On our scrubber robot a small actuator raises the squeegee by pushing on its lower link. The link needs something for the rod to push against.

Take the link's front pin as datum. The link is a channel of 3 mm S235; its web's underside lies 17 mm below the pin, starts 16 mm behind it and is flat over a width of 42 mm. The rod is 12 mm thick with a round end of 6 mm radius. It moves level, 34 mm below the pin, on the centre line, and should meet a face 22 mm behind the pin with the link level. It pushes rearward with 750 N while the link swings from 12.6° below level, where it sinks as the squeegee's blades bend, to 9.6° above. Splash water reaches it. Quantity: 100 a year.

A flat plate hanging from the web is enough. It is cut on the laser from 6 mm S235, the same steel as the link, so it welds to it. Against the splash water both are painted after welding. The rod rubs the paint off where it pushes, so that face is kept greased.

As the link swings, the rod's end wanders on the plate from about 14 to 20 mm below the web. The plate is 27 mm long, which keeps the contact 7 mm above its lower edge.

The worst bending is at the root, with the contact at its lowest: 750 N × 20 mm = 15 Nm. The root is 38 mm wide, which uses the web's 42 mm flat and leaves 2 mm each side for the weld. Its section modulus is 38 × 6² / 6 = 228 mm³, so the stress is 66 MPa against a yield of 235 MPa. Toward the tip the bending falls, so the plate narrows to 24 mm, still twice the rod's width, with its corners rounded.

The part in CadQuery (millimetres):

```python
"""Horn: x runs across the link, y up and z rearward.

The origin is the middle of the root, on the face that the rod pushes: 22 mm behind the link's front pin and 17 mm below it.
"""

import cadquery as cq

LUG_T = 6

result = (
    cq.Workplane("XY")
    .polyline([(-19, 0), (-12, -27), (12, -27), (19, 0)])
    .close()
    .extrude(LUG_T)
    .edges("|Z")
    .edges("<Y")
    .fillet(5)
)
```
